A thin drive tube in a robot's forearm ends at a reducer's hollow crank. This piece joins the two and carries the tube's front end. Positions run forward from the crank's rear face.

- Tube: 28.06 mm outside, 25 bore, ending at −3.
- Crank: bore 32 mm, from 0 to 68, with a keyway for a low 10 x 6 x 18 key. The piece must not shift in it either way.
- An oil seal 40 x 52 x 7 in the housing runs on the piece from −10 to −3. It is pushed on from the front.
- A second shaft turns inside: 20.6 mm across up to 0, then 20 as far as 65, widening to 22 at 68. A 22 x 28 x 4 seal between the two belongs at 72 to 76.
- Ahead of the crank lies a bore of 52 mm as far as 83, then one of 36, and a bearing at 96.
- Up to 4,120 rpm and about 8 N m, in oil.
- 1,000 a year.

Everything here is concentric, so the piece is turned from C45 and ground where it fits. The 40 mm land is hardened for the seal's lip, and a 3 mm cone in front of it lets the seal slide on unhurt.

The tube is pressed 22 mm deep into a 28 mm socket. The 0.06 mm of interference carries the small torque without a weld that would warp a fast shaft. In front, a 32 mm seat fills the crank. The shoulder at 0 and a circlip groove at 68 hold it both ways.

The bore narrows from the tube's 25 mm to 22. The keyseat is 3.7 mm deep, which leaves 1.3 mm of wall over a 22 bore; at 25 it would break through. A 6 mm cone joins the two bores, and leaves the inner shaft's 20.6 mm part 1.45 mm of room all round at 0, where a square step at −3 would leave 0.7. The shaft is threaded in from the front, as its 22 mm land can't pass the 22 bore. On its way it meets a step from 24 to 22 at 62, which the 20.6 mm part clears by 0.7 mm all round.

At the nose, a 28 mm seat takes the small seal, and a 24 mm relief behind it clears the inner shaft's 22 mm land.

The part in build123d (millimetres):

```python
"""Front journal."""

import math
from collections import namedtuple
from build123d import *

FIT, BIG_FIT = 0.04, 0.16  # comes off a spigot in a bored seat, and in a large one, which is milled
PRESS = 0.06
M5 = 0.01
LEAD_IN = 0.6
PITCH = {3: 0.5, 4: 0.7, 5: 0.8, 6: 1, 8: 1.25, 10: 1, 12: 1.75, 14: 1, 16: 2, 20: 1.5}  # M10, M14 and M20 are the fine threads of plugs, gauges and sockets
TAP_DRILL = {3: 2.5, 4: 3.3, 5: 4.2, 6: 5, 8: 6.8, 10: 9, 12: 10.2, 16: 14, 20: 18.5}
DRILL_POINT = 140


def rows_of(names, *rows):
    kind = namedtuple("Sizes", names)
    return [kind(*row) for row in rows]


CLIP_32, CLIP_20, CLIP_12 = rows_of(  # DIN 471
    "groove slot t lug b hole wide gap", (30.3, 1.6, 1.5, 5.2, 3.6, 2.5, 5, 4.7), (19, 1.3, 1.2, 4, 2.6, 2, 4, 3.6), (11.5, 1.1, 1, 3.3, 1.8, 1.7, 3.4, 3.3))
KEY_12, LONG_KEY_12, KEY_20, KEY_30, KEY_32 = KEYS = rows_of("b h length depth hub", (4, 4, 16, 2.5, 1.8), (4, 4, 32, 2.5, 1.8), (6, 4, 16, 2.5, 1.6), (8, 5, 18, 3.1, 2), (10, 6, 18, 3.7, 2.4))
NOTCH_PILOT = 2
BIG_CYCLO, ELBOW_CYCLO, WRIST_CYCLO = rows_of(
    "flange thick pcd m screws body depth play ring race disc crank throw pin out_d out_z out_pcd out_m out_screws",
    (376, 24, 346, 12, 24, 310, 50, BIG_FIT, 266, 20, 14, 70, 0.7, 28, 250, 44, 196, 16, 18),
    (356, 20, 322, 12, 24, 280, 36, BIG_FIT, 236, 20, 10, 70, 0.7, 28, 224, 40, 176, 12, 18),
    (175, 21, 158, 6, 12, 140, 45, FIT, 128, 16, 7, 44, 0.45, 12, 112, 28, 80, 8, 12))
CRANK_TAIL = 10
REAR_BEARING_X = -152
A4_SEAT = 495
B6032 = (32, 58, 13)
WRIST_SEALS, SEAL_CONE = {size[0]: size for size in ((12, 16, 3), (18, 32, 7), (22, 28, 4), (25, 40, 7), (40, 52, 7))}, 3
JOURNAL_D, JOURNAL_COLLAR, JOURNAL_SOCKET, JOURNAL_DEPTH, JOURNAL_WEB = B6032[0] + M5, 37, 28, 22, 3
JOURNAL_BORE, JOURNAL_CONE = 22, 6  # the cone leads from the A4 tube's bore into the journal's
A4_TUBE = (JOURNAL_SOCKET + PRESS, 25)


def front(x=0, y=0, z=0):
    return Plane((x, y, z), (0, 1, 0), (1, 0, 0))


def turned(profile, plane=Plane.XY):
    """A solid of revolution about the plane's normal, from (diameter, height) corners."""
    return Solid.revolve(plane * Face(Wire.make_polygon([(d / 2, 0, z) for d, z in profile])), 360, Axis(plane.origin, plane.z_dir))


def ring(bore, outside, low, high, plane=Plane.XY):
    return turned([(bore, low), (outside, low), (outside, high), (bore, high)], plane)


def egg(first, second, inset=0):
    """Two circles (x, radius) on the x axis and their tangents."""
    (x0, r0), (x1, r1) = sorted((x, r - inset) for x, r in (first, second))
    sin = (r0 - r1) / (x1 - x0)
    cos = math.sqrt(1 - sin * sin)
    a, b, c, d = (x0 + r0 * sin, -r0 * cos), (x1 + r1 * sin, -r1 * cos), (x1 + r1 * sin, r1 * cos), (x0 + r0 * sin, r0 * cos)
    return Face(Wire([Edge.make_line(a, b), Edge.make_three_point_arc(b, (x1 + r1, 0), c), Edge.make_line(c, d), Edge.make_three_point_arc(d, (x0 - r0, 0), a)]))


def pilot_depth(cut):
    return cut.depth + (3 * PITCH[cut.d] if cut.kind == "tap" else 1)


def pilot_d(cut):
    return TAP_DRILL[cut.d] if cut.kind == "tap" else cut.d - (0.2 if cut.d < 13 else 0.5)


def cutter(cut):
    d, depth = cut.d, cut.depth
    if cut.kind == "window":
        outline = Face(Wire.make_rect(*d))
        return Solid.extrude(outline.fillet_2d(cut.rough, outline.vertices()), (0, 0, -depth))
    if isinstance(d, tuple):
        return Solid.make_box(*d, depth, Plane((-d[0] / 2, -d[1] / 2, 0)))
    if cut.kind in ("face", "spot"):
        return ring(0, d, 0, depth)
    if cut.kind == "seat":
        return turned([(0, 0), (d + 2 * LEAD_IN, 0), (d, -LEAD_IN), (d, -depth), (0, -depth)])
    if cut.kind == "spigot":
        return turned([(d - 2 * LEAD_IN, 0), (cut.rough, 0), (cut.rough, -depth), (d, -depth), (d, -LEAD_IN)])
    if cut.kind == "groove":
        return ring(d - cut.rough, d + cut.rough, -depth, 0)
    if cut.kind == "slot":
        return Solid.extrude(egg((-cut.rough / 2, d / 2), (cut.rough / 2, d / 2)), (0, 0, -depth))
    if cut.kind == "notch":
        return turned([(0, 0), (d, 0), (NOTCH_PILOT, (NOTCH_PILOT - d) / 2), (NOTCH_PILOT, -depth), (0, -depth - 0.6)])
    if cut.kind == "dowel":
        return turned([(0, 0), (d, 0), (d, -depth), (pilot_d(cut), -depth), (0, -depth - 0.3 * pilot_d(cut))])
    if cut.kind in ("drill", "recess") or cut.thru:
        return ring(0, d, -depth, 0)
    core, deep = pilot_d(cut), pilot_depth(cut)
    return turned([(0, 0), (d, 0), (d, -depth), (core, -depth), (core, -deep), (0, -deep - core / 2 / math.tan(math.radians(DRILL_POINT / 2)))])


def places(cut, lift=0, frame=Location()):
    return [frame * cut.face.location * Pos(x, y, lift) for x, y in cut.spots]


def machine(cuts):
    """Takes the listed features off the part that is being built."""
    for cut in cuts.values():
        add([place * cutter(cut) for place in places(cut)], mode=Mode.SUBTRACT)


def cyclo_levels(size):
    """In a cycloidal reducer: the back of the case, the two discs, and the carrier's front plate."""
    back = -size.depth
    return back, (back + 28, back + 30 + size.disc), back + 32 + 2 * size.disc


def lathe_part(outside, inside=(), cuts=None, keys=()):
    """A turned piece: outside and inside corners (diameter, z) from the bottom up, then its holes, and keyseats (diameter, z, key) toward +x."""
    with BuildPart() as part:
        with BuildSketch(Plane.XZ):
            Polygon(*[(d / 2, z) for d, z in [*outside, *(inside[::-1] or [(0, outside[-1][1]), (0, outside[0][1])])]], align=None)
        revolve(axis=Axis.Z)
        machine(cuts or {})
        for d, z, size in keys:
            with BuildSketch(front(d / 2, 0, z)):
                SlotOverall(size.length, size.b, rotation=90)
            extrude(amount=-size.depth, mode=Mode.SUBTRACT)
    return part.part


CRANK_NOSE = cyclo_levels(WRIST_CYCLO)[2] + 12  # the A4 reducer's crank carries and locates the front of the A4 tube
A4_SHOULDERS = (REAR_BEARING_X + B6032[2], A4_SEAT - WRIST_CYCLO.depth - CRANK_TAIL)


def grooved(outside, d, clip, starts):
    """Adds circlip grooves to a turned outline where it is d across."""
    grooves = [corner for z in starts for corner in ((d, z), (clip.groove, z), (clip.groove, z + clip.slot), (d, z + clip.slot))]
    return sorted(outside + grooves, key=lambda corner: corner[1])


def counterbores(bore, end, *steps):
    """Inside corners of seats (diameter, depth) in a piece's high end, the deepest first."""
    corners = []
    for d, depth in steps:
        corners, bore = [*corners, (bore, end - depth), (d, end - depth)], d
    return [*corners, (bore, end - 0.4), (bore + 0.8, end)]


def journal(length, hub, collar, *seats):
    """Is pressed onto an end of the A4 tube; z = 0 is its shoulder, and collar lists the corners up to there."""
    mouth = -JOURNAL_WEB - JOURNAL_DEPTH
    return dict(outside=[(collar[0][0], mouth), *collar, (JOURNAL_D, 0), (JOURNAL_D, length - 0.5), (JOURNAL_D - 1, length)],
                inside=[(JOURNAL_SOCKET + 1, mouth), (JOURNAL_SOCKET, mouth + 0.5), (JOURNAL_SOCKET, -JOURNAL_WEB), (A4_TUBE[1], -JOURNAL_WEB),
                        (JOURNAL_BORE, JOURNAL_CONE - JOURNAL_WEB), *counterbores(JOURNAL_BORE, length, *seats)],
                keys=[(JOURNAL_D, hub, KEY_32)])


CRANK_LENGTH = A4_SEAT + CRANK_NOSE - A4_SHOULDERS[1]
FRONT_REACH, FRONT_GROOVES = CRANK_LENGTH + 8, [CRANK_LENGTH]
FRONT_JOURNAL = journal(FRONT_REACH, CRANK_LENGTH / 2, [(WRIST_SEALS[40][0], -SEAL_CONE), (JOURNAL_COLLAR, 0)], (WRIST_SEALS[22][0] + 2, 14), WRIST_SEALS[22][1:])

result = lathe_part(**FRONT_JOURNAL | {'outside': grooved(FRONT_JOURNAL['outside'], JOURNAL_D, CLIP_32, FRONT_GROOVES)})
```
